In a 200 A DC breaker, this part takes current from an internal heating strip to the load cable. X runs outward from the breaker's centre, Y to the left of it seen from the front; heights are from the moulded seat. All in mm.

- Carries 200 A continuously in a 40 °C cabinet. The whole breaker may lose 18 W.
- Cable lug 25 wide, on an M8 screw at (73, 4.5), tightened to 12 N m into a nut under the seat.
- The heating strip, 18 wide, is joined for good at height 4, X 55 to 60.
- A steel yoke reaches X 54.
- An M4 screw from below at (63, −3) rises 3.5 above the seat.
- The seat is a channel 18.5 wide up to X 64.5, and from X 61 a bay between Y −8.1 and 17.1. The case ends at X 82.7.
- Yearly need: 50,000.

The part must fill the 4 mm between seat and heating strip, so it is a flat blank of 4 mm copper without bends. At 18 mm wide it has 72 mm², or 200 / 72 = 2.8 A/mm². Beside the tapped M4 hole this rises to about 3.7 A/mm². From its inner end to the lug screw it loses about 0.2 W (0.0000172 × 18 / 72 × 200²).

It starts at X 55, which leaves 1 mm to the yoke and a lap of 5 × 18 mm for brazing the strip.

Beyond the channel it widens to a pad 23.3 mm across, set to one side because the lug screw is 4.5 mm off the middle.

The M4 thread is cut in the copper itself. The screw enters 3.5 mm of the 4 mm, so it cannot lift the lug.

Blanking suits 50,000 a year. The silver plating keeps the bolted joint's resistance low.

CAD program (FreeCAD, mm):

```python
"""Load terminal."""

import math

import FreeCAD as App
import Part
from FreeCAD import Vector

BAY_START = 62
TERMINAL_AT = (73, 4.5)
TERMINAL_END = 81.5
TERMINAL_SIDES = (-7.8, 15.5)
LUG_HOLE = 8.4
STRAP_W = 18
STRAP_T = 4
STRAP_SCREW_AT = (63, -3)
LOAD_START = 55


def outline(corners):
    """A face through corners (x, y, radius of this corner)."""
    points = [Vector(x, y, 0) for x, y, _ in corners]
    starts, ends, arcs = [], [], []
    for i, (_, _, radius) in enumerate(corners):
        corner = points[i]
        if not radius:
            starts.append(corner)
            ends.append(corner)
            arcs.append(None)
            continue
        back = (points[i - 1] - corner).normalize()
        ahead = (points[(i + 1) % len(points)] - corner).normalize()
        half = back.getAngle(ahead) / 2
        reach = radius / math.tan(half)
        start = corner + back * reach
        end = corner + ahead * reach
        middle = corner + (back + ahead).normalize() * (radius / math.sin(half) - radius)
        starts.append(start)
        ends.append(end)
        arcs.append(Part.Arc(start, middle, end).toShape())

    edges = []
    for i, arc in enumerate(arcs):
        edges.append(Part.LineSegment(ends[i - 1], starts[i]).toShape())
        if arc:
            edges.append(arc)
    return Part.Face(Part.Wire(edges))


def circle(diameter, place):
    edge = Part.makeCircle(diameter / 2, Vector(*place, 0))
    return Part.Face(Part.Wire([edge]))


def terminal_plan(start):
    """A strap from `start` to the end of its terminal's pad."""
    (near, far), side = TERMINAL_SIDES, STRAP_W / 2
    plan = outline([(start, -side, 0), (BAY_START - 1, -side, 2), (BAY_START + 1.5, near, 2), (TERMINAL_END, near, 2), (TERMINAL_END, far, 2),
                    (BAY_START + 6, far, 4), (BAY_START + 0.5, side, 2), (start, side, 0)])
    plan = plan.cut(circle(LUG_HOLE, TERMINAL_AT))
    plan = plan.cut(circle(4, STRAP_SCREW_AT))  # M4
    return plan.Faces[0]


terminal = terminal_plan(LOAD_START).extrude(Vector(0, 0, STRAP_T))

result = terminal
Part.show(result)
```
